A 2 kW motor needs its shaft: 28.65 N m at peak, 3000 rpm at most. Stations are in mm, rearward from the mounting face.
- Output: 22 h6 from −55 to −8, key 8 × 7 × 36 from the tip, M6 thread 20 deep. 490 N across at −31.5, 98 N along, both ways.
- Oil seal: lip on 28 mm at −4.
- Ball bearings: bore 30 from 4.5 to 20.5; bore 20 from 160.5 to 174.5.
- Rotor core: bore 32.1 from 35.5 to 99.5, with a driving tab 5.85 wide that reaches in to radius 14.4. A 3 mm plate, bore 31.96, is pressed on at each end.
- Brake hub: bore 25 from 125.5 to 146.5, key 8 × 7 × 18, 13 N m.
- Encoder hub: bore 8, on a stub that ends at 195 with an M4 thread; a 2 mm pin at 182.8 clocks it.
- 20,000 a year.

Everything slides on from one end or the other, so the diameters rise from both ends to a single 36 mm collar. The collar stops the front bearing on one side and the first rotor plate on the other.

C45 bar is turned, milled and ground. It is strong enough: the 18 mm round left under the output key sees 25 MPa at peak torque. It also hardens, which the track under the seal's lip needs. Only the seats and that track are ground; collar and necks stay as turned. A wheel leaves a radius of about 0.3 mm in a plain corner. The bearings' rounded edges clear it, but the first rotor plate, at 32.5, and the brake hub, at 125.5, have square-edged bores: it would hold them off by up to 0.3 mm, and the hub's circlip has only 0.1 mm to spare. So both corners have a relief groove, 1 mm wide and 0.3 mm deep, which leaves the plate a grip of 2 mm and the hub 20 mm.

Axial load goes both ways, so a circlip groove, 28.6 mm across, lies ahead of the front bearing; a second one holds the brake hub. Behind the hub's tight 25.02 mm seat the shaft drops to 24.97 mm, and the hub slides up freely before it is pressed.

The three keyways and the pin hole lie on one side, so they are cut in one clamping. Both end threads have 60-degree centres for grinding.

The model, in CadQuery:

```python
"""Shaft."""

from math import radians, tan
import cadquery as cq

LEAD_IN = 0.5
PITCH = {2: 0.4, 2.5: 0.45, 3: 0.5, 4: 0.7, 6: 1}  # ISO metric coarse
DRILL_POINT = 140
FRONT_BEARING, FRONT_BEARING_AT = (30, 62, 16), 4.5  # 6206
RETAINER_AT = FRONT_BEARING_AT + FRONT_BEARING[2]
CORE_AT = 35.5
CORE_L = 64
BALANCE_T = 3
CORE_KEY_W = 6
CORE_KEY_FLOOR = 14.2
SHAFT_D, TIP_AT, SHAFT_USABLE = 21.99, -55, 47  # 22 h6
KEY_W, KEY_H, KEY_L, KEY_DEPTH = 8, 7, 36, 4
KEY_SEAT_W = KEY_W - 0.02  # P9: the keys are pressed in
TIP_THREAD, TIP_THREAD_L, TIP_CHAMFER = 6, 20, 1
TRACK_D, TRACK_END = 28, 1.2
COLLAR_D, CORE_SEAT_D, NECK_D, HUB_SEAT_D, STUB_NECK_D, STUB_D = 36, 32, 28, 25, 12, 8
BEARING_FIT = 0.01  # k5
HUB_AT = 125.5
HUB_L = 21
HUB_KEY_L = 18
HUB_PRESS, HUB_RUN_UP = 0.02, 0.03  # the hub is tight on its seat, and slides over the shaft behind it
REAR_BEARING, REAR_BEARING_AT = (20, 47, 14), 160.5  # 6204
ENCODER_AT, STUB_L, STUB_THREAD, STUB_THREAD_L = 184, 11, 4, 8
STUB_PIN, STUB_PIN_AT, STUB_PIN_FLOOR, HUB_NOSE = (2, 6), ENCODER_AT - 1.2, -0.2, 2.5  # clocks the encoder's hub
FRONT_CLIP, HUB_CLIP, CLIP_PLAY = (28.6, 1.5), (23.9, 1.2), 0.1  # DIN 471: groove, thickness
TIP_CENTRE_D, TAIL_CENTRE_D, CENTRE_ANGLE = 8, 5.3, 60  # narrower at the mouth than DIN 332 D, which has 9.6 and 6.7
CORE_SEAT_END, TAIL_AT = CORE_AT + CORE_L + BALANCE_T + 1, ENCODER_AT + STUB_L
SHAFT_STEPS = [  # diameter, the station where it ends, and whether it is ground
    (SHAFT_D, TIP_AT + SHAFT_USABLE, True),
    (TRACK_D, TRACK_END, True),
    (FRONT_BEARING[0] + BEARING_FIT, RETAINER_AT, True),
    (COLLAR_D, CORE_AT - BALANCE_T, False),
    (CORE_SEAT_D, CORE_SEAT_END, True),
    (NECK_D, HUB_AT, False),
    (HUB_SEAT_D + HUB_PRESS, REAR_BEARING_AT, True),
    (REAR_BEARING[0] + BEARING_FIT, REAR_BEARING_AT + REAR_BEARING[2] + LEAD_IN, True),
    (STUB_NECK_D, ENCODER_AT - HUB_NOSE - 1, False),
    (STUB_D - 0.02, TAIL_AT, True),
]
CLIP_GROOVES = [  # diameter, from, to
    (FRONT_CLIP[0], FRONT_BEARING_AT - FRONT_CLIP[1] - CLIP_PLAY, FRONT_BEARING_AT),
    (HUB_CLIP[0], HUB_AT + HUB_L, HUB_AT + HUB_L + HUB_CLIP[1] + CLIP_PLAY),
]
RUN_UP = (HUB_SEAT_D - HUB_RUN_UP, CLIP_GROOVES[1][2], REAR_BEARING_AT)  # diameter, from, to
RELIEF_W, RELIEF_DEPTH = 1, 0.3  # room for the grinding wheel's radius, where a square-edged bore meets its shoulder
RELIEFS = [  # diameter, from, to
    (CORE_SEAT_D - 2 * RELIEF_DEPTH, CORE_AT - BALANCE_T, CORE_AT - BALANCE_T + RELIEF_W),
    (HUB_SEAT_D + HUB_PRESS - 2 * RELIEF_DEPTH, HUB_AT, HUB_AT + RELIEF_W),
]


def half_section(points):
    """A closed outline of (radius, z) points, to be revolved about z."""
    return cq.Workplane("XZ").polyline(points).close()


def band(inner, outer, z0, z1):
    return half_section([(inner, z0), (outer, z0), (outer, z1), (inner, z1)])


def drill_depth(d, thread_l):
    return thread_l + 2 * PITCH[d]


def point_length(d):
    return d / 2 / tan(radians(DRILL_POINT / 2))


def tapped_hole(d, thread_l):
    """The room of a tapped hole that runs from z = 0 toward -z and ends in the drill's point."""
    core, depth = d - PITCH[d], drill_depth(d, thread_l)
    return half_section(
        [(0, 0), (d / 2, 0), (d / 2, -thread_l), (core / 2, -thread_l), (core / 2, -depth), (0, -depth - point_length(core))]
    ).revolve(360, (0, 0, 0), (0, 1, 0))


def drilled_hole(d, depth):
    """The room of a blind hole that runs from z = 0 toward -z and ends in the drill's point."""
    return half_section([(0, 0), (d / 2, 0), (d / 2, -depth), (0, -depth - point_length(d))]).revolve(360, (0, 0, 0), (0, 1, 0))


def shaft_profile(stock=0):
    """(radius, station) from tip to tail, with stock on what is ground; every step that something slides onto has a lead-in."""
    points, start, before = [], TIP_AT, 0
    for (d, end, ground), (following, _, _) in zip(SHAFT_STEPS, SHAFT_STEPS[1:] + [(0, None, None)]):
        more, lead_in = stock * ground, LEAD_IN if before else TIP_CHAMFER
        points += [(d / 2 - lead_in, start), (d / 2 + more, start + lead_in + more)] if d > before else [(d / 2 + more, start)]
        points += [(d / 2 + more, end - LEAD_IN - more), (d / 2 - LEAD_IN, end)] if d > following else [(d / 2 + more, end)]
        start, before = end, d
    return points


def centre_depth(mouth):
    return mouth / 2 / tan(radians(CENTRE_ANGLE / 2))


def centre(mouth):
    """The room of a centre that runs from z = 0 toward -z."""
    return half_section([(0, 0), (mouth / 2, 0), (0, -centre_depth(mouth))]).revolve(360, (0, 0, 0), (0, 1, 0))


KEYWAYS = [  # width, floor from the axis, from, to
    (KEY_SEAT_W, SHAFT_D / 2 - KEY_DEPTH, TIP_AT - KEY_W, TIP_AT + KEY_L),
    (CORE_KEY_W, CORE_KEY_FLOOR, CORE_AT - CORE_KEY_W / 2 + 0.2, CORE_SEAT_END + CORE_KEY_W),
    (KEY_SEAT_W, HUB_SEAT_D / 2 - KEY_DEPTH, HUB_AT + (HUB_L - HUB_KEY_L) / 2, HUB_AT + (HUB_L + HUB_KEY_L) / 2),
]

shaft = half_section([(0, TIP_AT), *shaft_profile(), (0, TAIL_AT)]).revolve(360, (0, 0, 0), (0, 1, 0))

for d, start, end in [*CLIP_GROOVES, *RELIEFS, RUN_UP]:
    shaft = shaft.cut(band(d / 2, COLLAR_D / 2, start, end).revolve(360, (0, 0, 0), (0, 1, 0)))

for width, floor, start, end in KEYWAYS:
    keyway = (
        cq.Workplane("YZ", origin=(floor, 0, (start + end) / 2))
        .slot2D(end - start, width, 90)
        .extrude(KEY_H)
    )
    shaft = shaft.cut(keyway)

pin_hole = drilled_hole(STUB_PIN[0], STUB_D / 2 - STUB_PIN_FLOOR)
shaft = shaft.cut(pin_hole.rotate((0, 0, 0), (0, 1, 0), 90).translate((STUB_D / 2, 0, STUB_PIN_AT)))

for end, turn, thread, length, mouth in (
    (TIP_AT, 180, TIP_THREAD, TIP_THREAD_L, TIP_CENTRE_D),
    (TAIL_AT, 0, STUB_THREAD, STUB_THREAD_L, TAIL_CENTRE_D),
):
    for room in (tapped_hole(thread, length), centre(mouth)):
        shaft = shaft.cut(room.rotate((0, 0, 0), (1, 0, 0), turn).translate((0, 0, end)))

result = shaft
```
